- Closes the outboard side of an omni wheel and takes the clamp that holds the wheel on its hub.
- Measured from the wheel's axis and mid-plane, outboard positive:
- Middle disc at +11, with two 3 mm pegs, 4 long, at radius 27.4, at 56.25° and 236.25°; their spacing may err by 0.33 mm.
- Eight rollers, axes at +11 and 40.5 mm out, the first at 22.5°. Barrels 19 mm thick, bushes 23.4 long, pins 3 × 30.
- Four 2.9 mm tapping screws arrive from inboard at radius 27.4, from 11.25°, 90° apart. Their tips reach +20 and must bite here.
- Hub barrel: 20 mm across, ends at +20; the screw on it reaches +24.6.
- Clamp ring: 39 mm across, seated at +17. Its two M4 screws, at radius 14.5, at 0° and 180°, have heads up to +24.
- Knocks from other robots. Make 18 a year.

The screws that tie the wheel together end in this disc, so it must hold threads as well as rollers. PA12 takes tapping screws directly, and printing forms the eight half pockets at no extra work.

Four 2.3 mm pilot holes run from the joint to +22. The screws enter by 9 mm; less their 2.3 mm points, full thread bites over 6.7 mm, and 3 mm of closed nylon covers them from outside. The disc ends at +25, which leaves 3.3 mm behind the 10.7 mm deep pockets.

A recess 50 mm wide drops the clamp's seat to +17. The M4 heads then end 1 mm below the outer face and the hub's screw 0.4 mm below, so a rival's bumper meets neither. The 6 mm web under the recess has a 20.3 mm bore for the hub.

One peg sits in a round hole and one in a radial slot, which absorbs the printed parts' spacing error. The outer rim is rounded to 1.5 mm for knocks.

The model, in FreeCAD:

```python
"""Outer disc."""

import math
import FreeCAD as App
import Part
from FreeCAD import Vector

CLEAR = {3: 3.4, 4: 4.5, 5: 5.5, 6: 6.6}  # ISO 273 medium
SIDES = (-1, 1)  # left, right
EDGE = 0.5  # extra depth of the peg seats
WHEEL_R = 50
WHEEL_W = 50
WHEEL_AT = 210
GEAR_FACE = 200
SHAFT_COLLAR = 8
HUB_FLANGE = 6
HUB_SCREW_R = 14.5
HUB_AT = GEAR_FACE + SHAFT_COLLAR - WHEEL_AT
DISC_D, DISC_BORE, RECESS_D, RECESS_Z, HOLLOW_D = 95, 20.3, 50, 17, 49
ROLLERS = 8
ROLLER_D = 19
ROW_Z = 11
POCKET_L = 24
POCKET_GAP = 1.2
ROLLER_AT = WHEEL_R - ROLLER_D / 2
ROLLER_PIN = (3, 30)  # hardened
TIE_R, TIE_COUNT, TIE_TURN = 27.4, 4, 11.25  # screws that hold the discs together
PEG_D, PEG_L, PEG_PLAY, PEG_TURN = 3, 4, 0.3, TIE_TURN + 45  # locate the discs on each other
PEG_SLOT = 3.8  # one peg stands in a round hole, the other in a radial slot of this length
ORIGIN, AXIS_Z = Vector(0, 0, 0), Vector(0, 0, 1)
TO_LEFT = App.Rotation(Vector(1, 0, 0), 90)
ROWS = {-ROW_Z: 0, ROW_Z: 180 / ROLLERS}  # place on the axis: stagger
ROLLER_SEATS = [
    App.Placement(ORIGIN, App.Rotation(AXIS_Z, turn + k * 360 / ROLLERS)) * App.Placement(Vector(ROLLER_AT, 0, z), TO_LEFT)
    for z, turn in ROWS.items()
    for k in range(ROLLERS)
]


def peg(d, z0, z1):
    return Part.makeCylinder(d / 2, z1 - z0, Vector(0, 0, z0))


def polar(shape, r, count, turn=0):
    """Copies of a shape, evenly spaced on a circle round the axis."""
    moved = shape.translated(Vector(r, 0, 0))
    return [moved.rotated(ORIGIN, AXIS_Z, turn + k * 360 / count) for k in range(count)]


def roller_outline(length, gap=0):
    """Half of a roller's barrel, which follows the wheel's circle, with a gap round it."""
    end = math.sqrt((WHEEL_R + gap) ** 2 - (length / 2) ** 2) - ROLLER_AT
    low, high = Vector(end, 0, -length / 2), Vector(end, 0, length / 2)
    lines = Part.makePolygon([low, Vector(0, 0, -length / 2), Vector(0, 0, length / 2), high])
    arc = Part.Arc(high, Vector(ROLLER_D / 2 + gap, 0, 0), low).toShape()
    return Part.Face(Part.Wire(lines.Edges + [arc]))


def make_roller_pocket():
    """The room for a roller and its pin, open toward the rim."""
    half = roller_outline(POCKET_L, POCKET_GAP)
    barrel = half.rotated(ORIGIN, AXIS_Z, 90).revolve(ORIGIN, AXIS_Z, 180)
    parts = [half.rotated(ORIGIN, AXIS_Z, side * 90).extrude(Vector(ROLLER_D, 0, 0)) for side in SIDES]
    parts.append(peg(ROLLER_PIN[0], -ROLLER_PIN[1] / 2 - 0.3, ROLLER_PIN[1] / 2 + 0.3))
    return barrel.multiFuse(parts).removeSplitter()


def wheel_disc(z0, z1, pocket):
    """The blank with the hub's bore, half pockets for the rollers and their pins, and the clamp screws' holes. The hollow of HOLLOW_D ends at +4, inboard of this disc, and cuts nothing here."""
    blank = peg(DISC_D, z0, z1)
    blank = blank.cut(peg(DISC_BORE, z0, z1))
    blank = blank.cut(peg(HOLLOW_D, -WHEEL_W / 2, HUB_AT + HUB_FLANGE))
    for seat in ROLLER_SEATS:
        if z0 - 1 < seat.Base.z < z1 + 1:
            blank = blank.cut(pocket.transformed(seat.toMatrix()))
    return blank.cut(polar(peg(CLEAR[4], z0, z1), HUB_SCREW_R, 2))


def peg_seats(z0, z1):
    """A round hole centres the disc on one peg, and a slot clocks it on the other."""
    r = (PEG_D + PEG_PLAY) / 2
    a = PEG_SLOT / 2 - r
    slot = Part.Wire([
        Part.LineSegment(Vector(-a, -r, z0), Vector(a, -r, z0)).toShape(),
        Part.Arc(Vector(a, -r, z0), Vector(a + r, 0, z0), Vector(a, r, z0)).toShape(),
        Part.LineSegment(Vector(a, r, z0), Vector(-a, r, z0)).toShape(),
        Part.Arc(Vector(-a, r, z0), Vector(-a - r, 0, z0), Vector(-a, -r, z0)).toShape(),
    ])
    slot = Part.Face(slot).extrude(Vector(0, 0, z1 - z0))
    return polar(peg(2 * r, z0, z1), TIE_R, 1, PEG_TURN) + polar(slot, TIE_R, 1, PEG_TURN + 180)


pocket = make_roller_pocket()
disc = wheel_disc(ROW_Z, WHEEL_W / 2, pocket)
disc = disc.cut(peg(RECESS_D, RECESS_Z, WHEEL_W / 2)).removeSplitter()
disc = disc.makeFillet(1.5, [e for e in disc.Edges if e.CenterOfMass.z > WHEEL_W / 2 - 0.01])
disc = disc.cut(polar(peg(2.3, ROW_Z, WHEEL_W / 2 - 3), TIE_R, TIE_COUNT, TIE_TURN))
disc = disc.cut(peg_seats(ROW_Z, ROW_Z + PEG_L + EDGE))

result = disc
Part.show(result)
```
